- Fixed stub axle for the rear wheel of a robot's rubber track; it also sets the track's tension.
- Datum: middle of the wheel, on its axis; distances run toward the robot's side plate.
- Two 6005 bearings (25 bore, 12 wide) lie from 18 to 30 mm on both sides, with a loose spacer between. A cap clamps their inner rings from the free end.
- The wheel is 70 wide. The 10 mm side plate starts at 53 mm. Its slot is 44.3 wide and lets the axle move 6 mm back and 18 mm forward. A clamp disc sits behind the plate.
- An M5 screw in the plate's mid-thickness pulls the axle rearward.
- Load: 2.7 kN across the axle at the datum, twice the track's peak pull.
- Wet sand and wash-down.
- 120 a year, two in each robot.

The axle stands bare in water and sand, so it is turned from 303 stainless, which also threads well.

It hangs from one end, and the load stresses it most at the bearing's shoulder, 30 mm from the wheel's middle: 2.7 kN x 30 mm = 81 Nm, or 53 MPa on 25 mm. That leaves room for knocks.

From there it steps up to 30 mm, which bears on the inner ring only, then to 40 and to a 62 mm collar against the plate. A 44 mm tail slides in the slot. It is 9.5 mm long, 0.5 less than the plate is thick, so the clamp disc grips the plate and not the tail. The free end likewise stops 0.5 mm inside the bearing, for the cap.

Both ends are tapped M10 for cap and clamp, and a cross hole in the tail takes the M5 tension screw.

The model, in CadQuery:

```python
"""Idler axle. z = 0 in the middle of the wheel; +z points to the free end, away from the side plate, and +x rearward."""

import math
import cadquery as cq

PITCH = {3: 0.5, 4: 0.7, 5: 0.8, 6: 1, 8: 1.25, 10: 1.5, 12: 1.75}
K5 = 0.01  # a shaft's oversize in its ball bearing
TRACK_X = 223
WHEEL_W = 70
TAIL_D = 44
INNER_X, PLATE_T = 160, 10
OUTER_X = INNER_X + PLATE_T


def turned(profile):
    """Revolves corners (diameter, z) about the z axis."""
    points = [(d / 2, z) for d, z in profile]
    return cq.Workplane("XZ").polyline(points).close().revolve(360, (0, 0), (0, 1))


def tapped(m, mouth, depth):
    """Blind threads, drilled three pitches deeper than they are tapped."""
    end, core = mouth + depth + math.copysign(3 * PITCH[m], depth), round(m - PITCH[m] + 0.01, 1)
    tip = end + math.copysign(0.3 * core, depth)
    return turned([(0, mouth), (m, mouth), (m, mouth + depth), (core, mouth + depth), (core, end), (0, tip)])


gap = TRACK_X - WHEEL_W / 2 - OUTER_X
plate = PLATE_T

face = -WHEEL_W / 2 - gap
tail = face - plate + 0.5
shaft = 25 + K5

body = turned([
    (0, tail),
    (TAIL_D - 2 * 0.5, tail),
    (TAIL_D, tail + 0.5),
    (TAIL_D, face),
    (62, face),
    (62, face + 6),
    (40, face + 9),
    (40, -32 - 0.5),
    (40 - 2 * 0.5, -32),
    (30, -32),
    (30, -30),
    (shaft, -30),
    (shaft, 29.5 - 0.8),
    (shaft - 2 * 0.8, 29.5),
    (0, 29.5),
])

cross_hole = cq.Workplane("YZ").center(0, face - plate / 2).circle(5 / 2).extrude(TAIL_D / 2)

result = (
    body
    .cut(tapped(10, 29.5, -20))
    .cut(tapped(10, tail, 20))
    .cut(cross_hole)
)
```
